Live heater terminals stand in two rows on the back of the oven, behind a vented cover. Each row needs a guard above it, so that nothing poked or dripping through the vents above reaches live metal. The guard must also keep the cover off the terminals when someone pushes on it, say 100 N.

Measure from the row's centre line on the mounting panel's face.
- Live metal reaches 6 mm above the line, 287 mm to each side of the middle, and 17 mm out from the panel.
- The cover's lining is 26 mm out from the panel.
- On the upper row, the vents start 21.5 mm above the line, and the panel's flat face ends 28.8 mm above it.
- The guard's underside goes 14 mm above the line.

The metal there runs at about 200 °C. Two per oven, 1,200 a year.

At 200 °C beside live parts I want plain metal, tied to the earthed panel. One right-angle bend in 0.61 mm grade 430 stainless gives both a roof and a foot.

The roof stands out 25.6 mm. That leaves 0.5 mm to the cover's lining, so the cover closes freely, and when pushed it meets the roof's edge while still more than 8 mm from the terminals. A 50 mm width of that edge, taken as a free-standing strut, buckles at π² × 200,000 × 0.95 / (2 × 25.6)² = 710 N, so 100 N is safe.

The length is 620 mm, which runs 23 mm past the live metal at each end. The roof clears it by 8 mm below.

The foot turns up 13 mm for spot welds. From the 14 mm line it ends at 27 mm, still on the flat of the panel. The roof's free corners are rounded to 2 mm, because hands work close by when the heaters are wired.

The part in FreeCAD (millimetres):

```python
"""Terminal shield. y runs up from the roof's underside, 14 mm above the row's centre line; z runs out from the panel's face."""

import math

import FreeCAD as App
import Part
from FreeCAD import Vector

HEAVY = 1.21
SKIN = 0.61
REAR_Y = 323
WOOL = 25
FRAME_W = 520
BOSS_L = 7.4
BOSS_GAP = 1.6
MICA = (620, 150, 0.5)
WALL_Y = FRAME_W / 2 + BOSS_L + BOSS_GAP
OUTSIDE_Y = WALL_Y + HEAVY
JACKET_Y = OUTSIDE_Y + WOOL + SKIN

y0 = 0
y1 = 13
t = SKIN
near = REAR_Y - SKIN - MICA[2] - JACKET_Y - 0.5
corner = 2


def point(y, z):
    return Vector(-MICA[0] / 2, y, z)


def bend(r, start, end):
    m = 2 * t - r * math.sqrt(0.5)
    return Part.Arc(start, point(y0 + m, m), end).toShape()


a = point(y1, 0)
b = point(y0 + 2 * t, 0)
c = point(y0, 2 * t)
d = point(y0, near)
e = point(y0 + t, near)
f = point(y0 + t, 2 * t)
g = point(y0 + 2 * t, t)
h = point(y1, t)

profile = Part.Wire([
    Part.makeLine(a, b),
    bend(2 * t, b, c),  # outside
    Part.makeLine(c, d),
    Part.makeLine(d, e),
    Part.makeLine(e, f),
    bend(t, f, g),  # inside
    Part.makeLine(g, h),
    Part.makeLine(h, a),
])
sheet = Part.Face(profile).extrude(Vector(MICA[0], 0, 0))

# the two short edges at the ends of the near edge
corners = [
    edge for edge in sheet.Edges
    if edge.CenterOfMass.z > near - 0.01 and edge.Length < 2 * t
]
sheet = sheet.makeFillet(corner, corners)

result = sheet
Part.show(result)
```
